The foot of a robot arm ties its first joint to a pedestal. Heights start at the pedestal's face; angles run anticlockwise from above, with the cable at 90°.

- Pedestal: M10 threads on a 156 mm circle at 45° and every 90°; 6 mm dowels at radius 65, at 135° and 315°.
- Below: a 3 mm closing plate with M3 screws at radius 68.5, 7.5° clockwise of each bolt.
- Joint, at height 64: pilot 90 × 2.5 mm; eight M5 screws on a 102 mm circle from 22.5°, reaching 9 mm in; a 3 mm pin on that circle at 90°. A 30 mm boss in its middle reaches 7 mm below that height, and the leads rise through it.
- Cable socket: M20×1.5, height 22, seated 72.5 mm from the axis under a 24 mm head. Its lead clip needs an M3 thread facing down at height 47, x 10, y 48.
- Around it: a cloth cone, 188 mm inside at the floor, 117 at the top.

Tipping moment reaches 300 N·m. Dusty, hot. 1,000 yearly.

The joint above is narrower than the bolt circle, so the body is a hollow cone that spreads the tipping moment. The worst tipping is toward one bolt, and then a bolt sees 300,000 / (2 × 78) = 1.9 kN.

A billet would mostly become chips. At 1,000 a year I have it die forged in 6061-T6, with 3° of draft in the opening and bolt pockets, then milled at the seats. The cone's wall is about 7 mm.

The top deck is 17 mm thick. Its M5 holes go 12.2 mm deep, so they stay blind, and the first millimetre is opened so that the thread starts below the face. The pilot bore is 3 mm deep for a 2.5 mm pilot.

Four pockets open outward, so a 6 mm hex key reaches M10 button-head screws from outside. At 24 mm wide they are too narrow for an open-ended spanner. Taller heads won't do: a cap screw's would reach 78 + 8 = 86 mm from the axis at height 21, over 3 mm into the cloth cone. The screws' seats lie 11 mm up, which leaves 8 mm of base over the closing plate. At the back the cone is cut flat for the cable socket's seat and thread.

CAD program (CadQuery, mm):

```python
"""Base."""

import math
import cadquery as cq

DRAFT = 3
BASE_R, BASE_RIM, BASE_H, BASE_WALL, BASE_DECK = 89, 4, 64, 6, 17
SOLE_T, SOLE_CIRCLE, SOLE_TURN = 3, 68.5, 7.5  # the plate that shuts the base from below, and its screws beside the bolts
FOOT_CIRCLE, FOOT_H, FOOT_POCKET_AT, FOOT_POCKET_R, FOOT_ANGLES = 78, 11, 75, 12, (45, 135, 225, 315)
INLET_Y = 73
INLET_Z = 22
INLET_SILL = 9
PITCH = {3: 0.5, 5: 0.8}
CLEAR = {5: 5.5, 10: 11}
LEAD_IN = 0.5
PILOT = 2.5
THREAD_SINK = 1  # the joint screws' threads start this far below the mating face
JOINT_ANGLES = [22.5 + 45 * k for k in range(8)]
DOWEL_D = 3
DOWEL_L = 8
CLIP_Y = 48
CLIP_REACH = 10
STUD = 6

# The large joint module that stands on the base
NECK_R, PILOT_R, FLANGE_T = 58.5, 45, 10
SCREW, SCREW_L, WASHER_T, SCREW_CIRCLE = 5, 20, 1, 51
SHANK_L = SCREW_L - WASHER_T  # of a joint screw, under its washer


def tan(degrees):
    return math.tan(math.radians(degrees))


def level(z, up=1):
    """A face square to Z that looks up or down."""
    return cq.Plane(origin=(0, 0, z), xDir=(1, 0, 0), normal=(0, 0, up))


def ring_of(r, angles):
    return [(r * math.cos(math.radians(a)), r * math.sin(math.radians(a))) for a in angles]


def chamfered(corners):
    """An outline whose corners (x, y, c) are broken by c."""
    out = []
    for k, (x, y, *c) in enumerate(corners):
        for other in (corners[k - 1], corners[(k + 1) % len(corners)]) if c else ():
            reach = math.hypot(other[0] - x, other[1] - y)
            out.append((x + (other[0] - x) * c[0] / reach, y + (other[1] - y) * c[0] / reach))
        out += [] if c else [(x, y)]
    return out


def turned(outline):
    """Revolves an outline of (radius, height) about the Z axis."""
    return cq.Workplane("XZ").polyline(chamfered(outline)).close().revolve(360, (0, 0, 0), (0, 1, 0))


def drill(body, face, spots, d, depth):
    """Like holes at spots on a face, running against its normal."""
    return body.cut(cq.Workplane(face).pushPoints(spots).circle(d / 2).extrude(-depth))


def blind(body, face, spots, d, grip):
    """Tapped holes for screws that go in by grip."""
    body = drill(body, face, spots, d - PITCH[d], grip + 4 * PITCH[d])
    return drill(body, face, spots, d, grip + 2 * PITCH[d])


BASE_SLOPE = (BASE_R - NECK_R) / (BASE_H - BASE_RIM)


def bolt_pockets(body, grow, z):
    width = 2 * (FOOT_POCKET_R + grow)
    height = BASE_H + 5
    flare = 2 * height * tan(DRAFT)
    pocket = (
        cq.Workplane("XY", origin=(0, 0, z))
        .slot2D(40 + width, width)
        .workplane(offset=height)
        .slot2D(40 + width + flare, width + flare)
        .loft(ruled=True)
        .faces("<Z")
        .edges()
        .fillet(1.8)
        .translate((FOOT_POCKET_AT + 20, 0, 0))
    )
    for angle in FOOT_ANGLES:
        body = body.cut(pocket.rotate((0, 0, 0), (0, 0, 1), angle))
    return body


def flat(half_width, y, z, draft):
    """What lies beyond a leaning flat on the +Y side, from z to the top of the base."""
    return (
        cq.Workplane("YZ")
        .polyline([(y, z), (BASE_R + 5, z), (BASE_R + 5, BASE_H), (y - (BASE_H - z) * tan(draft), BASE_H)])
        .close()
        .extrude(half_width, both=True)
    )


def base_cone():
    """A cone with four bolt pockets and a flat for the cable's socket."""
    cone = turned([(0, SOLE_T), (BASE_R - SOLE_T * tan(DRAFT), SOLE_T), (BASE_R - BASE_RIM * tan(DRAFT), BASE_RIM), (NECK_R, BASE_H), (0, BASE_H)])
    return bolt_pockets(cone, 0, FOOT_H + 1).cut(flat(55, INLET_Y + 1, INLET_SILL, 2))


def base_room():
    under = BASE_H - BASE_DECK
    room = turned([(0, 0), (BASE_R - BASE_WALL, 0), (BASE_R - BASE_WALL - BASE_SLOPE * under, under, 3), (PILOT_R - 1, under),
                   (PILOT_R - 1 - BASE_DECK * tan(DRAFT), BASE_H), (0, BASE_H)])
    return bolt_pockets(room, 4, -4).cut(flat(60, INLET_Y - BASE_WALL, -3, DRAFT))


base = base_cone().cut(base_room())

# Pilot bore
base = base.cut(turned([(0, BASE_H), (PILOT_R + LEAD_IN, BASE_H), (PILOT_R, BASE_H - LEAD_IN), (PILOT_R, BASE_H - PILOT - 0.5), (0, BASE_H - PILOT - 0.5)]))

# The face that a module's flange is screwed to
top = level(BASE_H)
circle = ring_of(SCREW_CIRCLE, JOINT_ANGLES)
base = drill(base, top, circle, CLEAR[SCREW], THREAD_SINK)  # mouths of the threads
base = blind(base, top, circle, SCREW, SHANK_L - FLANGE_T)  # joint screw threads
base = drill(base, top, [(0, SCREW_CIRCLE)], DOWEL_D, DOWEL_L / 2 + 0.5)  # dowel hole

# Bolt seats and holes for the M10 bolts
bolts = ring_of(FOOT_CIRCLE, FOOT_ANGLES)
base = drill(base, level(FOOT_H + 1), bolts, 20, 1)
base = drill(base, level(FOOT_H), bolts, CLEAR[10], FOOT_H)

# Dowel seats, sole plate threads and the thread for the cable clip, from below
sole = level(SOLE_T, -1)
base = drill(base, sole, ring_of(FOOT_CIRCLE - 13, FOOT_ANGLES[::2]), 6, 6)
base = blind(base, sole, ring_of(SOLE_CIRCLE, [a + SOLE_TURN for a in FOOT_ANGLES]), 3, 5)
base = blind(base, level(BASE_H - BASE_DECK, -1), [(CLIP_REACH, -CLIP_Y)], 3, STUD)

# Socket seat and socket thread
INLET = cq.Plane(origin=(0, INLET_Y - 0.5, INLET_Z), xDir=(0, 0, 1), normal=(0, 1, 0))
INLET_SEAT = cq.Plane(origin=(0, INLET_Y + 2.5, INLET_Z), xDir=(0, 0, 1), normal=(0, 1, 0))
base = drill(base, INLET_SEAT, [(0, 0)], 25, 3)
base = drill(base, INLET, [(0, 0)], 20, 9)

result = base
```
